The shaft of a 100 W servo motor carries the rotor and drives a coupling. Positions are from the mounting face, plus toward the load.

- Coupling: 8 h6, tip at +25, tapped M3 x 8 deep.
- Seal: slides on over the tip; its lip runs on 9 mm at +1.6.
- Front bearing: bore 10, -3.8 to -9.8, stopped at its rear.
- Rotor core with end rings: bore 11, pressed on from the rear, -12.4 to -49.4.
- Guide hole: 10.4 mm, -61 to -64.7. It must keep the rotor off the stator, 0.3 mm away, before the rear bearing is in.
- Rear bearing: bore 7, -65.2 to -71.2, stopped at its front.
- Nut M6 x 0.75: from -71.2, with a 7.03 mm pilot 2.7 deep; closed at -81.7.
- Loads: 78 N radial at +20, 54 N inward, 0.95 N m, 6,000 rpm.
- 30,000 a year.

Everything slides on from one end or the other, so the diameters fall both ways from a 12.5 mm collar. The collar stops the front bearing on one side and the rotor's first ring on the other.

C45 is turned from both ends, hardened under the seal's lip and ground between centres. Bending is highest at the foot of the 8 mm end: 78 N x 16.4 mm / 50.3 mm³ = 25 MPa, so the given diameters are ample.

A cone 0.7 mm long leads the seal from 8 to 9 mm. The core's seat is 11.08 mm and knurled, for a press fit that carries the torque. Behind it the neck is 10 mm, which leaves 0.2 mm a side in the guide hole, less than the air gap. The neck's end is the rear bearing's shoulder.

The neck alone doesn't guide the rotor in. Stator and guide hole come on together from the rear, and the magnets, 32 mm long, enter the stator 32 mm before the end of that travel; the neck enters the hole only for the last 4.2 mm. Until then a 10 mm pilot must run in the hole: a sleeve screwed on the tail up to the neck, reaching back to -97 at least, and taken off before the rear bearing goes on. The hole is only 3.7 mm long, and its 0.4 mm of play would let the stator's front, 46 mm ahead, swing by 0.4 / 3.7 x 46 = 5 mm. So a press slide must also hold the stator in line with the shaft until it is home.

Reliefs 0.9 mm wide let the grinding wheel run out at both bearing shoulders. The tail ends at -81.2, 0.5 mm short of the nut's floor.

The model, in build123d:

```python
"""Shaft."""

import math
from build123d import *

FLANGE_L = 6.5
HOUSING_L = 59.5
HOUSING_Z = -FLANGE_L
PLATE_Z = HOUSING_Z - HOUSING_L
LEAD_IN = 0.3
PILOT_H = 2.5
SEAL_ID = 9
SEAL_W = 4
SEAL_Z = PILOT_H - 0.1 - SEAL_W
FRONT_BEARING = (10, 22, 6)  # 6900: bore, outside, width
REAR_BEARING = (7, 19, 6)  # 607: it takes all thrust, and lasts 23,000 h at 3000 rpm under the rated shaft loads
WAVE_H = 1.2
WAVE_SEAT_Z = SEAL_Z - 1
FRONT_BEARING_Z = WAVE_SEAT_Z - WAVE_H - FRONT_BEARING[2]
WEB_REAR = -5
BEARING_NIP = 0.2  # the rear bearing's outer ring stands this far proud of its seat, so that it can be clamped
REAR_BEARING_Z = PLATE_Z + WEB_REAR - BEARING_NIP
SHEET_T, SHEETS = 0.5, 64
STACK_L = SHEETS * SHEET_T
STACK_Z = -14.9  # front end of both stacks
CORE_BORE = 11
BALANCE_T = 2.5
SHAFT_D, SHAFT_OUT, SHAFT_STEP_Z, SHAFT_STEP_L = 7.995, 25, 2.9, 0.7
END_THREAD, END_THREAD_L, END_DRILL_D, END_DRILL_L, END_SINK_D = 3, 8, 2.5, 10, 4.5
JOURNAL_FIT, COLLAR_D, CORE_SEAT_D, NECK_D = 0.004, 12.5, CORE_BORE + 0.08, 10
COLLAR_Z = STACK_Z + BALANCE_T
CORE_END_Z = STACK_Z - STACK_L - BALANCE_T - 0.5
REAR_SHOULDER_Z = REAR_BEARING_Z + REAR_BEARING[2]
RELIEF_W, RELIEF_DEPTH = 0.9, 0.15
TAIL_THREAD = 6
TAIL_RELIEF_D = 4.8
TAIL_RELIEF_W = 1.5
TAIL_Z, SHAFT_END_Z, CENTRE_D = REAR_BEARING_Z - 2, REAR_BEARING_Z - 10, 2
UP = (Align.CENTER, Align.CENTER, Align.MIN)


def lean(depth, angle):
    return depth * math.tan(math.radians(angle))


def half_section(*points):
    """A closed (radius, z) outline, to be revolved about z."""
    with BuildSketch(Plane.XZ) as section:
        with BuildLine():
            Polyline(*points, close=True)
        make_face()
    return section.sketch


def shaft_front():
    """(radius, z) from the tip to the collar's front face."""
    out, track, journal = SHAFT_D / 2, SEAL_ID / 2, (FRONT_BEARING[0] + JOURNAL_FIT) / 2
    journal_z = FRONT_BEARING_Z + FRONT_BEARING[2]
    return [(out - LEAD_IN, SHAFT_OUT), (out, SHAFT_OUT - LEAD_IN), (out, SHAFT_STEP_Z + SHAFT_STEP_L), (track, SHAFT_STEP_Z),
            (track, journal_z + 1), (journal, journal_z), (journal, FRONT_BEARING_Z), (COLLAR_D / 2, FRONT_BEARING_Z)]


def shaft_rear():
    """(radius, z) from the tail to the collar's rear face."""
    tail, journal, core = TAIL_THREAD / 2, (REAR_BEARING[0] + JOURNAL_FIT) / 2, CORE_SEAT_D / 2
    return [(tail - 0.5, SHAFT_END_Z), (tail, SHAFT_END_Z + 0.5), (tail, TAIL_Z), (journal - LEAD_IN, TAIL_Z), (journal, TAIL_Z + LEAD_IN),
            (journal, REAR_SHOULDER_Z), (NECK_D / 2, REAR_SHOULDER_Z), (NECK_D / 2, CORE_END_Z - 1.5), (core, CORE_END_Z), (core, COLLAR_Z),
            (COLLAR_D / 2, COLLAR_Z)]


SHAFT_RELIEFS = [(FRONT_BEARING_Z, RELIEF_W, FRONT_BEARING[0] - 2 * RELIEF_DEPTH), (REAR_SHOULDER_Z - RELIEF_W, RELIEF_W, REAR_BEARING[0] - 2 * RELIEF_DEPTH),
                 (TAIL_Z - TAIL_RELIEF_W, TAIL_RELIEF_W, TAIL_RELIEF_D)]

thread, drill = END_THREAD / 2, END_DRILL_D / 2
with BuildPart() as shaft:
    revolve(half_section((0, SHAFT_OUT), *shaft_front(), *shaft_rear()[::-1], (0, SHAFT_END_Z)), Axis.Z)
    for z, width, floor in SHAFT_RELIEFS:
        revolve(half_section((floor / 2, z), (COLLAR_D, z), (COLLAR_D, z + width), (floor / 2, z + width)), Axis.Z, mode=Mode.SUBTRACT)
    revolve(half_section((0, SHAFT_OUT), (END_SINK_D / 2, SHAFT_OUT), (thread, SHAFT_OUT - lean(END_SINK_D / 2 - thread, 60)),
                         (thread, SHAFT_OUT - END_THREAD_L), (drill, SHAFT_OUT - END_THREAD_L), (drill, SHAFT_OUT - END_DRILL_L),
                         (0, SHAFT_OUT - END_DRILL_L - lean(drill, 31))), Axis.Z, mode=Mode.SUBTRACT)
    with Locations((0, 0, SHAFT_END_Z)):
        Cone(CENTRE_D / 2, 0, lean(CENTRE_D / 2, 60), align=UP, mode=Mode.SUBTRACT)

result = shaft.part
```
